This is the bar that a driverless sweeper touches an obstacle with. Two sprung rods carry it, 205 to each side of the middle. Each rod has a 12 mm spigot that enters the bar's rear by 6, and a collar 34 across that is welded to it. The bar must shield a chassis 860 wide and turn glancing contacts aside at its ends, which will be capped. The robot's nose lies 39 behind the collars' seats, and the bar is pushed back by 15 before the rods stop. After that, a wall can press on one end with 500 N. It lives outdoors and takes daily knocks; 200 a year.

Round tube has no edge to hurt a shin and bends without special tooling. I use 32 x 2 in S235. The middle runs straight for 560; then each side bends back by 10° at a radius of 200 and ends in a straight 178. That makes 980 over the ends, 60 beyond the chassis at each side, with the tips 34 further back.

A push of 500 N on one end acts 285 from the nearer rod, so the moment there is 142 N m. The plain tube would see 107 MPa. With the spigot's hole counted as open it is about 160 MPa, still under the steel's 235.

The two holes, 12.3 in diameter, go through the rear wall only. They locate the rods for welding and leave the front smooth.

CAD program (CadQuery, mm):

```python
"""Bumper bar."""

import math
import cadquery as cq

SIDES = (1, -1)


def sin(degrees):
    return math.sin(math.radians(degrees))


def cos(degrees):
    return math.cos(math.radians(degrees))


BUMPER_D = 32
BUMPER_STRAIGHT, BUMPER_SWEEP, BUMPER_BEND, BUMPER_END = 280, 10, 200, 178  # half the middle, sweep of the ends, bend radius, straight end
ROD_X = 205
BUMPER_WALL = 2
ROD_SPIGOT = 12


def bend(side, angle):
    """The point of a bend where the bar has turned by angle."""
    return (side * (BUMPER_STRAIGHT + BUMPER_BEND * sin(angle)), BUMPER_BEND * (1 - cos(angle)))


bend_x, bend_y = bend(1, BUMPER_SWEEP)
end_x = bend_x + BUMPER_END * cos(BUMPER_SWEEP)
end_y = bend_y + BUMPER_END * sin(BUMPER_SWEEP)

path = (
    cq.Workplane("XY")
    .moveTo(-end_x, end_y)
    .lineTo(-bend_x, bend_y)
    .threePointArc(bend(-1, BUMPER_SWEEP / 2), (-BUMPER_STRAIGHT, 0))
    .lineTo(BUMPER_STRAIGHT, 0)
    .threePointArc(bend(1, BUMPER_SWEEP / 2), (bend_x, bend_y))
    .lineTo(end_x, end_y)
    .wire()
)
left = cq.Plane(
    origin=(-end_x, end_y, 0),
    xDir=(0, 0, 1),
    normal=(cos(BUMPER_SWEEP), -sin(BUMPER_SWEEP), 0),
)
bar = (
    cq.Workplane(left)
    .circle(BUMPER_D / 2)
    .circle(BUMPER_D / 2 - BUMPER_WALL)
    .sweep(path)
)

spigot_holes = (
    cq.Workplane("XZ", origin=(0, BUMPER_D / 2, 0))
    .pushPoints([(s * ROD_X, 0) for s in SIDES])
    .circle((ROD_SPIGOT + 0.3) / 2)
    .extrude(8)
)

result = bar.cut(spigot_holes)
```
